In a rover's wheel drive, this part takes torque from a gear motor and carries the wheel, so that the gearbox bears no wheel load. Distances run outward from the inner bearing's inner face.

- Two bearings, 20 x 32 x 7 mm, at 0 to 7 and 15 to 22. They are pressed on before the part slides into its housing.
- A 20 mm lip seal runs at 24 to 31.
- The motor's 8 mm shaft, with a flat, reaches in to 14. A 6.6 mm access hole in the housing lies at 11.
- The hub has a 12 mm bore, occupies 33 to 47 and takes a 4 x 4 x 10 mm key. A 3 mm disc with a 12.2 mm hole lies outside it, and a 2 mm cap, 30 mm across, covers that hole.
- An M5 screw, through the cap into the outer end, retains the wheel.
- Torque 4.5 N m at peak. Wheel load 530 N at 25, plus 12 N m from side forces.
- Wet soil outside the seal; 800 a year.

Bending is worst where the keyway starts, at 35: 12 N m plus 530 N x 10 mm gives 17 N m. The 12 mm stub less its keyway sees about 130 MPa, roughly half of stainless 303's yield. This steel also turns freely and resists rust.

A 23 mm collar, 8 mm long, separates the two 20.01 mm journals, and each bearing is pressed against it from its own end. The collar also gives an M6 set screw about 7.5 mm of thread. It lies at 11, in line with the access hole, and bears on the motor shaft's flat.

The inner end is reamed to 8.03 mm, 16 mm deep, so the motor's shaft doesn't touch bottom. The stub has a keyway 2.5 mm deep and an M5 thread in its end. It stops half a millimetre short of the disc's outer face, so the end screw clamps the wheel and not the shaft.

It is turned from both ends in collets; keyway and cross hole are then milled in one set-up.

The part in build123d (millimetres):

```python
"""Wheel shaft."""

from build123d import *

TYRE_X = 172
FACE_Z = 22
FACE_T = 3
HUB_L = 14
BEARING_ID = 20
BEARING_W = 7
BEARING_LAND = 23
JOURNAL_D = 20.01
MOTOR_X = 136
MOTOR_SHAFT = 8
MOTOR_SHAFT_L = 25
BULKHEAD = 11
COLLAR_L = 8
STUB_D = 12
KEY_W = 4
KEY_L = 10
KEY_SEAT = 2.5
HUB_X = TYRE_X + FACE_Z - HUB_L
JOURNAL_L = HUB_X - MOTOR_X - BULKHEAD
SHAFT_L, GRUB_Z, KEY_Z = JOURNAL_L + HUB_L + FACE_T - 0.5, BEARING_W + COLLAR_L / 2, JOURNAL_L + HUB_L / 2


def outline(corners, grow=0):
    """A polygon of corners (u, v) or (u, v, radius), grown all round."""
    points = [c[:2] for c in corners]
    turn = sum(a[0] * b[1] - a[1] * b[0] for a, b in zip(points, points[1:] + points[:1]))
    with BuildSketch() as sketch:
        Polygon(*(points if turn > 0 else points[::-1]), align=None)
        for u, v, *radius in corners:
            if any(radius):
                fillet(sketch.vertices().sort_by_distance((u, v, 0))[0], radius[0])
        if grow:
            offset(amount=grow)
    return sketch.sketch


def turned(profile):
    """The solid of a profile of (radius, z) or (radius, z, corner radius) about z."""
    with BuildPart() as solid:
        with BuildSketch(Plane.XZ):
            add(outline(profile))
        revolve(axis=Axis.Z)
    return solid.part


PITCH = {3: 0.5, 4: 0.7, 5: 0.8, 6: 1, 8: 1.25, 12: 1}  # ISO metric coarse, but M12 fine
X = Vector(1, 0, 0)
Z = Vector(0, 0, 1)


def hole(at, along, d, depth, **more):
    """A drilled hole. more: tap (the thread's depth; d is then its size), ream, sink (a countersink's diameter), flat (a flat floor)."""
    return dict(at=Vector(at), along=Vector(along).normalized(), d=d, depth=depth, **more)


def tapped(at, along, d, depth):
    """A blind tapped hole, drilled three pitches deeper than its thread."""
    return hole(at, along, d, depth + 3 * PITCH[d], tap=depth)


def drills(holes):
    """What those holes take out."""
    solids = []
    for h in holes:
        core = (h["d"] - PITCH[h["d"]]) / 2 if "tap" in h else h["d"] / 2
        wall = [(h["d"] / 2, -1), (h["d"] / 2, h["tap"]), (core, h["tap"])] if h.get("tap", h["depth"]) < h["depth"] else [(h["d"] / 2, -1)]
        if "sink" in h:
            wall = [(h["sink"] / 2, -1), (h["sink"] / 2, 0), (core, h["sink"] / 2 - core)]
        solids.append(Plane(h["at"], z_dir=h["along"]) * turned([(0, -1), *wall, (wall[-1][0], h["depth"]), (0, h["depth"])]))
    return solids


def ring(inner, outer, z0, z1):
    return turned([(inner / 2, z0), (outer / 2, z0), (outer / 2, z1), (inner / 2, z1)])


def lathe_part(profile, grooves=(), holes=()):
    """A turned piece from its outside and inside, less grooves (inner diameter, outer diameter, z, width) and holes."""
    outside, inside = profile
    with BuildPart() as piece:
        add(turned([*outside, *(inside or [(0, outside[0][1]), (0, outside[-1][1])])[::-1]]))
        for inner, outer, z, width in grooves:
            add(ring(inner, outer, z, z + width), mode=Mode.SUBTRACT)
        if holes:
            add(drills(holes), mode=Mode.SUBTRACT)
    return piece.part


SHAFT = ([(BEARING_ID / 2 - 0.5, 0), (JOURNAL_D / 2, 0.5), (JOURNAL_D / 2, BEARING_W), (BEARING_LAND / 2, BEARING_W), (BEARING_LAND / 2, BEARING_W + COLLAR_L), (JOURNAL_D / 2, BEARING_W + COLLAR_L),
          (JOURNAL_D / 2, JOURNAL_L - 1.5), (BEARING_ID / 2 - 0.6, JOURNAL_L), (STUB_D / 2 - 0.015, JOURNAL_L), (STUB_D / 2 - 0.015, SHAFT_L - 0.5), (STUB_D / 2 - 0.5, SHAFT_L)], [])
SHAFT_HOLES = [hole((0, 0, 0), Z, MOTOR_SHAFT + 0.03, MOTOR_SHAFT_L - BULKHEAD + 2, ream=True), tapped((0, 0, SHAFT_L), -Z, 5, 11.5),
               hole((BEARING_LAND / 2, 0, GRUB_Z), -X, 6, BEARING_LAND / 2 - 0.5, tap=BEARING_LAND / 2 - 0.5)]

with BuildPart() as shaft:
    add(lathe_part(SHAFT, holes=SHAFT_HOLES))
    with BuildSketch(Plane((STUB_D / 2 - KEY_SEAT, 0, KEY_Z), Z, X)):
        SlotOverall(KEY_L, KEY_W)
    extrude(amount=KEY_W, mode=Mode.SUBTRACT)

result = shaft.part
```
